Needed: the forearm of a hand-guided robot arm, 100 a year. Datum: the elbow axis, level and across, with the forearm pointing forward.

- Elbow: two 19.2 mm horns, faces 37 mm apart, four M3 threads each on a 14 mm circle. The left one sits on the elbow servo's output shaft, held by a screw in its middle that a key must reach.
- Wrist axis: parallel, 134.9 mm ahead and 5.2 mm up. Its servo lies with its tail toward the elbow, 24.7 mm high and 32 mm wide, output to the left. M2 holes lie 10.25 mm above and below, 29 mm behind the wrist axis on the left and 32.75 mm on the right.
- A sleeve closes round the servo's seat from 43.5 to 16 mm behind the wrist axis. Its bore is 40.2 mm wide and 27.8 mm high, but only 24.9 mm high over the middle 31.5 mm of its width.
- The upper arm's flat top lies 16 mm below the elbow axis; the arm ends 15.4 mm behind it. The forearm swings over from 2.5° below level in front to 11.5° below level behind.
- A three-wire lead runs along the right.
- A 50 N pull on the grip passes 215 mm from the elbow axis and 129 mm from the wrist axis; assume blocked joints.

Folding and swinging over limit the height at the elbow. A half height of 12 mm leaves 4 mm over the upper arm when level, and the last 2.5° of folding use that up at the beam's front end, 91 mm out. At 11.5° behind it comes down 12/cos 11.5° + 15.4 × tan 11.5° = 15.4 mm, against the 16 allowed.

The rear end is a fork with cheeks 13.2 mm thick over the horns. Toward the wrist the beam narrows to 48 mm, and its top rises to the height of the servo.

Two cheeks, about 4 mm thick and 27.6 mm high, reach forward and take the servo's tail inside the sleeve. They are the weakest place. At their screw holes the pull has a lever of about 150 mm: 7.5 N m, or about 9 MPa. Printed PLA bears some 40 MPa along its layers, so the forearm is printed lying flat.

A window in the beam saves weight. A clip on the right holds the lead.

The part in CadQuery (millimetres):

```python
"""Leader forearm."""

import math
import cadquery as cq

SNUG = 0.05                     # a side, round a servo; the printer is set to it with a gauge
LEAD_IN = 0.6
M2_CLEAR = 2.4
M3_CLEAR = 3.2
M3_HEAD = 6
M3_FLOOR = 3
SERVO_W = 24.7
SERVO_TAIL = 35.1
SERVO_FACE = 16
RIDGE_TOP = 17.5
RIDGE_W = 9
SCREW_Y = 10.25
SCREW_FAR = {1: -29, -1: -32.75}
HORN_D = 19.2
HORN_FACE = 18.5
HORN_CIRCLE = 14
HORN_HOLES = [(HORN_CIRCLE / 2 * math.cos(a), HORN_CIRCLE / 2 * math.sin(a)) for a in map(math.radians, (45, 135, 225, 315))]
CRADLE_R, CRADLE_ARC, CRADLE = HORN_D / 2 + 0.1, 100, [(0, 0), (0, 1.5), (0.9, 1.5), (2.2, 0)]
POCKET_W, POCKET_H, POCKET_END = SERVO_W / 2 + SNUG, SERVO_FACE + SNUG, SERVO_TAIL + 2 * SNUG
GROOVE_W, GROOVE_H = RIDGE_W / 2 + 0.2, RIDGE_TOP + 0.2
FLEX_AT = (134.9, 0, 5.2)
SPIGOT_W, SPIGOT_H, SPIGOT_END = 13.8, 20, -19      # the cheeks are wider than the servo, for an edge round its screws
SLEEVE_X = (-43.5, -16)
CLIP = [(0.7, 2.2), (0.7, 3.8), (4.2, 3.8), (5.6, 2.2), (5.6, -1), (3, -1), (3, 2.2)]
BEAM_H, BEAM_W, BEAM_BEVEL = 12, 31.7, (2.5, 4.5)
FOREARM_END = FLEX_AT[0] + SLEEVE_X[0]
FOREARM = [(0, BEAM_W, BEAM_H), (41, BEAM_W, BEAM_H), (51, 25, BEAM_H), (85, 24, BEAM_H), (FOREARM_END, 24, FLEX_AT[2] + SERVO_W / 2)]
FOREARM_CROTCH, FOREARM_WINDOW = (22, 22), (88, 25, 8)
FOREARM_SCOOP = [(4, 19, 15), (14, 27, 22)]      # z, half length, half width
FOREARM_SEAM, FOREARM_HOLES = (60, 0.8, 0.4), [(64, s * y) for y in (12, 18) for s in (1, -1)]      # seam: x, width, depth
PAD_HOLE, BLIND_HOLE = 2, 3     # across, deep


def rounds(spots, d, z0, z1, plane="XY", origin=(0, 0, 0)):
    """Cutters for round holes from z0 to z1 along the plane's normal."""
    return cq.Workplane(plane, origin=origin).workplane(offset=z0).pushPoints(spots).circle(d / 2).extrude(z1 - z0)


def teardrops(spots, d, z0, z1):
    """Cutters for holes that lie level on the printer, with a pointed roof."""
    r = d / 2
    k = r / math.sqrt(2)
    holes = cq.Workplane("XZ").workplane(offset=z0)
    for x, z in spots:
        holes = holes.moveTo(x - k, z + k).threePointArc((x, z - r), (x + k, z + k)).lineTo(x, z + 2 * k).close()
    return holes.extrude(z1 - z0)


def horn_screw_holes(arm, reach=35):
    """Four M3 on the horn's 14 mm circle, and a key hole over the output shaft."""
    seat = HORN_FACE + M3_FLOOR
    for side in (1, -1):
        arm = arm.cut(rounds(HORN_HOLES, M3_CLEAR, side * HORN_FACE, side * seat, "XZ"))
        arm = arm.cut(teardrops(HORN_HOLES, M3_HEAD, side * seat, side * reach))
    return arm.cut(rounds([(0, 0)], M3_CLEAR, HORN_FACE, reach, "XZ"))


def fork_seats(arm, r):
    """Chamfers the inner edges of a fork's round ends, and puts a cradle behind each horn."""
    for side in (1, -1):
        wedge = [(r - LEAD_IN - 0.1, HORN_FACE - 0.1), (r + 0.1, HORN_FACE - 0.1), (r + 0.1, HORN_FACE + LEAD_IN + 0.1)]
        arm = arm.cut(
            cq.Workplane("YZ").polyline([(side * b, a) for a, b in wedge]).close()
            .revolve(180, (0, 0, 0), (-1, 0, 0))
        )
        lip = [(CRADLE_R + out, side * (HORN_FACE - high)) for out, high in CRADLE]
        arm = arm.union(
            cq.Workplane("XY").polyline(lip).close()
            .revolve(CRADLE_ARC, (0, 0, 0), (0, 1, 0))
            .rotate((0, 0, 0), (0, 1, 0), -CRADLE_ARC / 2)
        )
    return arm


def cable_clip(at, length):
    """Two hooks that face each other over a lead."""
    hooks = cq.Workplane("YZ", origin=at)
    for s in (1, -1):
        hooks = hooks.polyline([(v, s * u) for u, v in CLIP]).close()
    return hooks.extrude(length / 2, both=True)


def beam_section(x, w, top):
    dy, dz = BEAM_BEVEL
    half = [(w - dy, -BEAM_H), (w, dz - BEAM_H), (w, top - dz), (w - dy, top)]
    corners = [*half, *((-y, z) for y, z in reversed(half))]
    return cq.Wire.makePolygon([cq.Vector(x, y, z) for y, z in corners], close=True)


def forked_beam(rows, crotch):
    """A bevelled beam whose round end is a fork over two horns."""
    beam = cq.Workplane(obj=cq.Solid.makeLoft([beam_section(*row) for row in rows], True))
    dy, dz = BEAM_BEVEL
    hub = [(-BEAM_W, 0), (-BEAM_W, BEAM_H - dz), (dy - BEAM_W, BEAM_H), (BEAM_W - dy, BEAM_H), (BEAM_W, BEAM_H - dz), (BEAM_W, 0)]
    beam = beam.union(cq.Workplane("YZ").polyline(hub).close().revolve(180, (0, 0, 0), (-1, 0, 0)))
    x, depth = crotch
    gap = (
        cq.Workplane("XY").workplane(offset=-20)
        .moveTo(x, -HORN_FACE)
        .bezier([(x + depth * 4 / 3, -HORN_FACE * 0.6), (x + depth * 4 / 3, HORN_FACE * 0.6), (x, HORN_FACE)], includeCurrent=True)
        .lineTo(-20, HORN_FACE)
        .lineTo(-20, -HORN_FACE)
        .close()
        .extrude(40)
    )
    return horn_screw_holes(fork_seats(beam.cut(gap), BEAM_H))


def arch_window(x, length, half_width):
    """A window through a beam, square at x and round toward the fork."""
    square = cq.Workplane("XY").center(x - length / 2, 0).rect(length, 2 * half_width + 2).extrude(20, both=True)
    return cq.Workplane("XY").center(x, 0).ellipse(length, half_width).extrude(20, both=True).intersect(square)


def servo_spigot(arm):
    """The two cheeks that take a servo's tail inside a sleeve."""
    across = cq.Workplane("YZ", origin=FLEX_AT)
    length = SPIGOT_END - SLEEVE_X[0]
    middle = (POCKET_H + SPIGOT_H) / 2
    arm = arm.union(
        across.workplane(offset=SLEEVE_X[0])
        .rect(2 * SPIGOT_H, SERVO_W).extrude(length)
        .pushPoints([(middle, 0), (-middle, 0)])
        .rect(SPIGOT_H - POCKET_H, 2 * SPIGOT_W).extrude(length)
    )

    # Room for a servo that slides in tail first, with grooves for its ridges.
    for w, h in ((POCKET_W, POCKET_H), (GROOVE_W, GROOVE_H)):
        arm = arm.cut(across.workplane(offset=-POCKET_END).rect(2 * h, 2 * w).extrude(SPIGOT_END + POCKET_END))

    for side in (1, -1):
        case_screws = [(SCREW_FAR[side], SCREW_Y), (SCREW_FAR[side], -SCREW_Y)]
        arm = arm.cut(rounds(case_screws, M2_CLEAR, side * SERVO_FACE, side * SPIGOT_H, "XZ", FLEX_AT))

    # The lead-in chamfer of the pocket's mouth.
    wide, narrow = POCKET_H + LEAD_IN + 0.1, POCKET_H - 0.1
    x0, x1 = SPIGOT_END - LEAD_IN - 0.1, SPIGOT_END + 0.1
    mouth = (
        cq.Workplane("XY", origin=FLEX_AT)
        .polyline([(x0, -narrow), (x1, -wide), (x1, wide), (x0, narrow)]).close()
        .extrude(SPIGOT_W + 1, both=True)
    )
    return arm.cut(mouth)


def make_forearm():
    arm = forked_beam(FOREARM, FOREARM_CROTCH)
    (z0, a0, b0), (z1, a1, b1) = FOREARM_SCOOP
    scoop = (
        cq.Workplane("XY", origin=(FOREARM_CROTCH[0] + 2, 0, z0))
        .ellipse(a0, b0)
        .workplane(offset=z1 - z0)
        .ellipse(a1, b1)
        .loft()
    )
    arm = arm.cut(scoop).cut(arch_window(*FOREARM_WINDOW))
    x, width, depth = FOREARM_SEAM
    seam = cq.Workplane("XY", origin=(x, 0, BEAM_H - depth)).rect(width, 2 * BEAM_W).extrude(depth)
    arm = arm.cut(seam)
    arm = arm.cut(rounds(FOREARM_HOLES, PAD_HOLE, BEAM_H - BLIND_HOLE, BEAM_H))
    arm = servo_spigot(arm)
    return arm.union(cable_clip((21, BEAM_W, 0), 12))


piece = make_forearm()

result = piece.mirror("XZ")
```
